- Job: holds the back of a robot's flared plastic skirt, near its lower edge, to a flat ring plate inside.
- Datum: top face of the ring plate and the robot's vertical axis; y backward.
- Ring plate: 2.28 mm thick. Two 2.9 mm thread-forming screws come up through it at about x ±44, y 200.
- Skirt: 2.5 mm wall. About 9 mm up, its inside lies 212 mm behind the axis in the middle and about 7 mm less at x ±75. It leans inward by about 22° as it rises.
- Two M4 screws come in through the skirt, square to its surface, at x ±60, 10 mm up on its outside and about 9 mm up on its inside. They are undone whenever the skirt is lifted for service.
- Load: a share of a 1 kg skirt, and knocks from feet and cleaning machines.
- Dry indoor use; 100 a year.

The skirt curves in two directions here, so the saddle's outer face has to be a true copy of its inside. Otherwise the two screws would pull a dent into the thin wall. Powder printing in PA12 gives that face without a tool, and the nylon takes knocks.

The piece is a curved bar 150 mm long, 18 mm high and 22 mm deep. The length puts the skirt's screws 120 mm apart, so a wide stretch of the hem is held. The depth leaves room for the screws from below, which form their own threads in 2.3 mm holes 12 mm deep.

The skirt's screws come out whenever it is lifted, so they get metal threads: two 5 mm holes, about 10 mm deep and square to the surface, take melted-in M4 inserts. The outer face stands 0.05 mm short of the skirt.

The part in CadQuery (millimetres):

```python
"""Rear hem saddle. Here z counts from the floor: the ring plate's top face lies at z = 238.28."""

import math
import cadquery as cq

ALLOY = 2.28
SHELL_WALL = 2.5
SEAM = 0.3
LEAN = 0.055
SKIRT_PLAY = 0.8  # the skirt's formed wall may come out this much thicker under the hip shells
PILOT = 2.3  # for thread-forming screws
GOWN = (  # the skirt's outside where its wall is thickest, and the inside of the shells that lap over it
    (228, 219, 223, 223, 3, 0.22), (275, 203, 203, 203, 2.85, 0.18), (313, 184, 179, 179, 2.7, 0.13), (350, 163, 155, 155, 2.5, 0.08),
    (395, 138, 130, 130, 2.4, 0.03), (441, 116, 110, 110, 2.3), (488, 101, 96, 96, 2.3), (535, 92.5, 88, 88, 2.3), (590, 90.5, 85.5, 85.5, 2.3),
    (625, 98, 88, 88, 2.3), (675, 108.5, 92, 92, 2.3), (770, 126.5, 99, 99, 2.4), (840, 135, 99, 99, 2.4), (880, 125, 92, 92, 2.4),
    (925, 109, 82, 82, 2.4), (1000, 108, 81, 81, 2.4))
RING_Z = 236
SADDLE_H, SADDLE_DEPTH = 18, 22
UP = cq.Vector(0, 0, 1)


def fairing(rows):
    """The run between rows along the outline, and slopes that never overshoot them."""
    rows = [(*row, 0, 0)[:7] for row in rows]
    steps = [math.hypot(b[0] - a[0], max(abs(v - u) for u, v in zip(a[1:4], b[1:4]))) for a, b in zip(rows, rows[1:])]
    rates = [[(v - u) / h for u, v in zip(a, b)] for a, b, h in zip(rows, rows[1:], steps)]
    return rows, steps, [rates[0], *([2 * p * q / (p + q) if p * q > 0 else 0 for p, q in zip(a, b)] for a, b in zip(rates, rates[1:])), rates[-1]]


FAIRED = fairing(GOWN)


def row_at(run):
    (rows, steps, slopes), k = FAIRED, 0
    while k < len(steps) - 1 and run > steps[k]:
        run, k = run - steps[k], k + 1
    t, h = run / steps[k], steps[k]
    return [(1 + 2 * t) * (1 - t) ** 2 * a + t * (1 - t) ** 2 * h * p + t * t * (3 - 2 * t) * b + t * t * (t - 1) * h * q
            for a, b, p, q in zip(rows[k], rows[k + 1], slopes[k], slopes[k + 1])]


def root(rising, low, high):
    for _ in range(36):
        middle = (low + high) / 2
        low, high = (middle, high) if rising(middle) < 0 else (low, middle)
    return low


def run_at(z):
    return root(lambda run: row_at(run)[0] - z, 0, sum(FAIRED[1]))


def skin_point(run, turn):
    """A point of the skin, turn radians round from +x. Skins that are formed in halves lean in from their seams."""
    z, half, front, back, n, narrowing, middle = row_at(run)
    c, s = math.cos(turn), math.sin(turn)
    r = (abs(c) ** n + abs(s) ** n) ** (-1 / n)
    y = (back if s > 0 else front) * r * s
    lean = LEAN * (1 - narrowing / GOWN[0][5]) ** 4
    return cq.Vector(middle + (half * (1 - narrowing * r * s) - lean * abs(y)) * r * c, y, z)


def skin_frame(run, turn, offset=0):
    """The point that stands offset outside the skin, and the outward normal there."""
    point = skin_point(run, turn)
    up = (skin_point(run + 0.01, turn) - point).normalized()
    normal = (skin_point(run, turn + 0.0001) - point).cross(up).normalized()
    return point + normal * offset, normal


def on_skin(x, z, offset=0):
    """A place on the back of the skin, with its z outward and its y upward."""
    run = run_at(z)
    turn = root(lambda t: x - skin_point(run, t).x, 0, math.pi)
    point, normal = skin_frame(run, turn, offset)
    return cq.Plane(origin=point, xDir=UP.cross(normal), normal=normal)


def spline(points):
    return cq.Edge.makeSpline(points, parameters=list(range(len(points))))


def meridians(offset, z0, z1):
    """Lines of points up the back half of the skin, from seam to seam."""
    low, high = run_at(z0), run_at(z1)
    count, around = max(round((high - low) / 11), 5), 24
    lines = []
    for j in range(around + 1):
        turn = min(max(math.pi * j / around, 0.002), math.pi - 0.002)
        points = [skin_frame(low + (high - low) * k / count, turn, offset)[0] for k in range(count + 1)]
        lines.append(points if 0 < j < around else [cq.Vector(p.x, SEAM, p.z) for p in points])
    return lines


def panel(inner, wall, z0, z1):
    """The back half of the skin as a wall of even thickness, from the offset inner outward."""
    both = zip(meridians(inner + wall, z0, z1), meridians(inner, z0, z1))
    return cq.Solid.makeLoft([
        cq.Wire.assembleEdges([spline(a), cq.Edge.makeLine(a[-1], b[-1]), spline(b[::-1]), cq.Edge.makeLine(b[0], a[0])])
        for a, b in both])


face = -SHELL_WALL - SKIRT_PLAY
z = RING_Z + ALLOY
x0, x1 = -75, 75
a, b = -60, 60


def saddle_feet():
    """Where a saddle is screwed to its plate, in plan."""
    points = [on_skin(-x, z + SADDLE_H / 2, face - SADDLE_DEPTH / 2).origin for x in (0.8 * a + 0.2 * b, 0.2 * a + 0.8 * b)]
    return [(round(p.x), round(p.y)) for p in points]


block = (
    cq.Workplane("XY", origin=((x0 + x1) / 2, 0, z))
    .box(x1 - x0, 300, SADDLE_H, centered=(True, False, False))
)
piece = cq.Workplane(
    obj=panel(face - SADDLE_DEPTH, SADDLE_DEPTH - 0.05, max(z - 18, GOWN[0][0]), z + SADDLE_H + 16)
).intersect(block)

for x in (a, b):
    shell_screw = on_skin(-x, z + SADDLE_H / 2 + 1, face + 1)
    piece = piece.cut(cq.Workplane(shell_screw).circle(5 / 2).extrude(-11))

piece = piece.cut(
    cq.Workplane("XY", origin=(0, 0, z)).pushPoints(saddle_feet()).circle(PILOT / 2).extrude(12)
)

result = piece
```
